Behind the beam of a linear axis, this plate holds the servo motor that drives the ball screw through a toothed belt. The screw's axis lies 34 mm inside the beam's flat back face, and the pulleys need 76.5 mm between centres, so the motor's axis is 42.5 mm behind that face. The motor must move 6 mm toward the screw to let the endless belt on, and 1 mm away to tension it. Its flange is 40 mm square with a 30 mm pilot and four M4 screws on a 46 mm circle. Two M5 screws come through the beam, 30 mm apart. The belt runs 7.9 mm outside the plate's outer face and pulls with up to 170 N. A sheet guard is screwed to both sides. 200 a year.

The belt pulls the motor toward the beam, so the plate can stand on edge against the back face, held by two M5 screws in that edge. The pull does not simply press it home: it runs 7.9 mm outside the edge and tips the plate with 1.3 N m. The screws stand 4.8 mm from the corner that it tips about, so this takes about 140 N from each, little beside the few kilonewtons that they are tightened to. The edge needs thickness for those threads, hence 9.53 mm plate, milled from 6061 to 50 x 72 mm.

All the motor's openings are slots 7 mm longer than their width, 6 for fitting the belt and 1 for tension. The pilot's slot is 30.2 mm wide, so the motor's axis stays in line with the screw's while it slides; the four screws in their slots keep the motor from turning. The land between it and each screw slot is only 1.4 mm, which is the price of a 40 mm motor with this much travel.

The belt runs 12.6 mm from the plate's middle, so 170 N bends it with 2.1 N m. Across the slots about 17 mm of width remains, and the stress there stays under 10 MPa. An M3 thread in each side takes the guard.

CAD program (build123d, mm):

```python
"""X motor plate. Stands behind the beam; its slots tension the belt.

The threaded edge lies on z = 0, the beam's back face, with the ball screw toward +z; the outer face is x = 0.
"""

import math
from build123d import *

PLATE_10 = 9.53
PITCH = {3: 0.5, 4: 0.7, 5: 0.8, 6: 1, 8: 1.25, 16: 2}
CLEAR = {3: 3.4, 4: 4.5, 5: 5.5, 6: 6.6, 8: 9}
AXIS_V = 34
SERVO_PILOT = 30
SERVO_CIRCLE = 46
BELT_C = 76.5
BELT_SLACK, BELT_TAKE_UP = 6, 1  # a motor's way in its slots
X_PLATE_SCREW_U = 15
DOWN = (0, 0, -1)
RIGHT = (1, 0, 0)
CUT = Mode.SUBTRACT


def both(size):
    return (-size / 2, size / 2)


def grid(a, b):
    """The four corners of a hole pattern."""
    return [(x, y) for x in both(a) for y in both(b)]


def slab(x, y, z, mode=Mode.ADD):
    """A box between two values on each axis."""
    with Locations((min(x), min(y), min(z))):
        Box(max(x) - min(x), max(y) - min(y), max(z) - min(z), align=Align.MIN, mode=mode)


def holes(points, way, d, depth):
    with Locations(*[Plane(p, z_dir=way) for p in points]):
        Cylinder(d / 2, depth, align=(Align.CENTER, Align.CENTER, Align.MIN), mode=CUT)


def tapped(points, way, m, depth):
    """Blind threads; the core hole goes three pitches further."""
    holes(points, way, m, depth)
    holes(points, way, round(m - PITCH[m], 1), depth + 3 * PITCH[m])


def slot(start, end, d, way, depth):
    """A round-ended slot between two centres."""
    run = Vector(end) - Vector(start)
    with BuildSketch() as sketch:
        SlotCenterToCenter(run.length, d)
    extrude(Plane(Vector(start) + run / 2, x_dir=run, z_dir=way) * sketch.sketch, amount=depth, dir=way, mode=CUT)


SERVO_HOLES = grid(SERVO_CIRCLE / math.sqrt(2), SERVO_CIRCLE / math.sqrt(2))
X_MOTOR_V = AXIS_V - BELT_C
X_PLATE_W, X_PLATE_L = 50, 72

with BuildPart() as plate:
    slab((0, PLATE_10), both(X_PLATE_W), (-X_PLATE_L, 0))
    far, near = X_MOTOR_V - BELT_TAKE_UP, X_MOTOR_V + BELT_SLACK
    slot((0, 0, far), (0, 0, near), SERVO_PILOT + 0.2, RIGHT, PLATE_10)
    for u, v in SERVO_HOLES:
        slot((0, u, far + v), (0, u, near + v), CLEAR[4], RIGHT, PLATE_10)
    tapped([(PLATE_10 / 2, u, 0) for u in both(2 * X_PLATE_SCREW_U)], DOWN, 5, 9.5)
    for side in (-1, 1):
        tapped([(PLATE_10 / 2, side * X_PLATE_W / 2, X_MOTOR_V)], (0, -side, 0), 3, 6)

result = plate.part
```
